Nine loose weights in a soldering fixture each press a package's lid down while the solder under it melts.

- Force on the lid: 0.15 to 0.20 N, by gravity alone.
- Heights are from the hot plate. The lid's top is at 10.4 mm. A guide plate lies between 22 and 27 mm, with a 5.2 mm hole over the lid's middle. Nothing may rise above 45 mm.
- The weight must follow the lid down by at least 2 mm without sticking, hot or cold.
- Neighbouring guide holes are 60 mm apart.
- The operator drops the weights in from above by hand. When the guide plate is lifted off, they should come with it.
- Temperature: up to 450 °C, in vacuum, nitrogen or forming gas. No coating that could flake or evaporate.
- Quantity: 270 a year.

Only a thin stem fits the guide hole, and a thin stem alone is too light. So the mass sits in a head above the guide plate.

The stem is 5 mm thick and 20 mm long. From the lid to the guide plate's top is 16.6 mm, so the head starts 3.4 mm above the plate and can sink that far. In a 5.2 mm hole the steel still has over 0.15 mm of play at 450 °C.

The head, 14 mm across and 12 mm high, brings the volume to 2.2 cm³. In stainless steel that is 17.5 g, or 0.17 N; in graphite it would be only 0.04 N. The top ends at 42.4 mm, below the limit. The head is easy to grip and can't pass the hole, so all nine weights rise with the guide plate.

A 0.8 mm chamfer on the foot finds the hole, and another takes the edge off the top. 304 needs no coating. Each weight is turned from bar with the stem outward.

The part in FreeCAD (millimetres):

```python
"""Weight. Bears on a package's lid with 0.17 N, and follows it down as the solder melts.
Its foot is at z = 0, which is the lid's top, 10.4 mm above the hot plate."""

import FreeCAD as App
import Part
from FreeCAD import Vector

LEAD_IN = 0.8
WEIGHT_STEM, WEIGHT_HEAD = (5, 20), (14, 12)


def disc(d, z0, z1):
    return Part.makeCylinder(d / 2, z1 - z0, Vector(0, 0, z0))


(stem, long), (head, high) = WEIGHT_STEM, WEIGHT_HEAD
weight = disc(stem, 0, long).fuse(disc(head, long, long + high)).removeSplitter()
ends = [e for e in weight.Edges
        if min(abs(e.CenterOfMass.z), abs(e.CenterOfMass.z - long - high)) < 1e-6]
weight = weight.makeChamfer(LEAD_IN, ends)

result = weight
Part.show(result)
```
